- Closes the gas room of a shut-off valve to the outside, and is pressed on the seat to stop the flow.
- Heights are from the ledge that carries its rim. The recess round it is 22 mm in diameter, and the room beneath is open over 19 mm.
- A land from 19 to 19.9 mm in diameter clamps the rim from above at about 270 MPa.
- The seat's face stands at 0.25 mm, between 4.6 and 6.5 mm in diameter.
- A plastic button with a crown of 40 mm radius pushes on the middle. Its tip moves from 0.7 down to 0.1 mm above the rim's upper side.
- Nothing pulls it back: it must rise by itself.
- Acetylene at 1.5 bar, rated 17 bar; no copper or silver.
- 2,000 a year.

The part must seal, flex and return without help, so it is a thin metal dome. Nickel alloy 625 foil suits the gas and can be heat-set. A disc is blanked, pressed in a die and set to shape.

The foil is 0.1 mm thick. Its dome rises 0.75 mm over the 19 mm opening. An open valve's button holds it at 0.7 mm, so the two always touch. Shut, the middle is still 0.1 mm above the rim. The dome never passes flat, so it cannot snap over and stay down.

The flat rim runs out to 21.5 mm. It covers the whole clamping land and leaves 0.25 mm all round in the recess. With no hole and no weld, the clamped rim is the only seal to the room.

The weak point is fatigue. The stress over a stroke is estimated at 740 MPa, and the number of strokes it survives has to be tested.

The part in CadQuery (millimetres):

```python
"""Valve diaphragm."""

import math

import cadquery as cq

FOIL = 0.1
VALVE_ROOM = 19
DOME = 0.75
VALVE_FOIL_D = 21.5
thick = FOIL
d = VALVE_FOIL_D

r, edge = VALVE_ROOM / 2, d / 2
curve = (r * r + DOME * DOME) / (2 * DOME)
half = math.asin(r / curve) / 2
mid_x = curve * math.sin(half)
mid_z = DOME - curve * (1 - math.cos(half))

result = (
    cq.Workplane("XZ")
    .moveTo(0, DOME)
    .threePointArc((mid_x, mid_z), (r, 0))
    .lineTo(edge, 0)
    .lineTo(edge, thick)
    .lineTo(r, thick)
    .threePointArc((mid_x, mid_z + thick), (0, DOME + thick))
    .close()
    .revolve(360, (0, 0, 0), (0, 1, 0))
)
```
